A lifting head must tell its controller when it is at the top of a 44 mm stroke, by darkening a slotted optical sensor on the fixed column behind it. The part is carried on the head's vertical edge, 10 mm wide, which has two M3 threads 10 mm apart, one above the other. From the point midway between them, with the head at the top, the sensor's middle is 6 mm up and its body is 7 mm high; its 5 mm slot opens 9 mm to the rear, ends at 18 mm, and has its middle plane 0.75 mm outside the edge's face. It moves at 20 mm/s in a dry lab and carries no load; 150 a year.

Nothing loads this piece, so it can be a flat plate with no bends, which leaves only the laser's accuracy and the holes' play between screws and sensor. Stainless steel 304 is opaque and needs no coating that could flake into the optics.

At 1.5 mm thick and lying on the edge's face, it runs exactly in the slot's middle plane, with 1.75 mm free on each side. The arm reaches 17 mm back: 8 mm into the slot and 1 mm short of its end. It is 8 mm high and centred 6 mm above the datum, so it covers the sensor's whole 7 mm height at the top.

The foot is 9.5 x 20 mm, just within the edge's width, with two 3.4 mm holes. Outer corners are rounded by 1 mm, and tumbling takes off the burr.

CAD program (build123d, mm):

```python
"""Flag, drawn lying flat: x to the rear, y up, z out from the edge's face; the origin is midway between the two threads."""

import math
from build123d import *

FLAG_T = 1.5
FLAG_PITCH = 10
FLAG_REACH = 17
CLEARANCE = {3: 3.4, 4: 4.5, 5: 5.5, 6: 6.6}
CUT = Mode.SUBTRACT


def level(z):
    """Sketch plane for (x, y)."""
    return Plane.XY.offset(z)


def outline(points):
    """A face through (u, v) or (u, v, corner radius)."""
    turn = sum(a[0] * b[1] - b[0] * a[1] for a, b in zip(points, [*points[1:], points[0]]))
    face = Face(Wire.make_polygon([p[:2] for p in (points if turn > 0 else points[::-1])]))
    for u, v, r in (p for p in points if len(p) == 3 and p[2]):
        face = face.fillet_2d(r, [face.vertices().sort_by_distance((u, v, 0))[0]])
    return face


def slab(plane, points, thickness, mode=Mode.ADD):
    """Extrudes an outline along the plane's normal."""
    return extrude(plane * outline(points), amount=abs(thickness), dir=plane.z_dir * math.copysign(1, thickness), mode=mode)


def bore(plane, points, d, depth, mode=CUT):
    """Round holes (or bosses) from the plane, along its normal."""
    add([Solid.make_cylinder(d / 2, abs(depth), Plane(plane.from_local_coords(p), z_dir=plane.z_dir * math.copysign(1, depth))) for p in points], mode=mode)


FLAG_HOLES = [(0, s * FLAG_PITCH / 2) for s in (-1, 1)]

with BuildPart() as flag:
    slab(level(0), [(-5, -10, 1), (4.5, -10, 1), (4.5, 2, 1), (FLAG_REACH, 2, 1), (FLAG_REACH, 10, 1), (-5, 10, 1)], FLAG_T)
    bore(level(0), FLAG_HOLES, CLEARANCE[3], FLAG_T)

result = flag.part
```
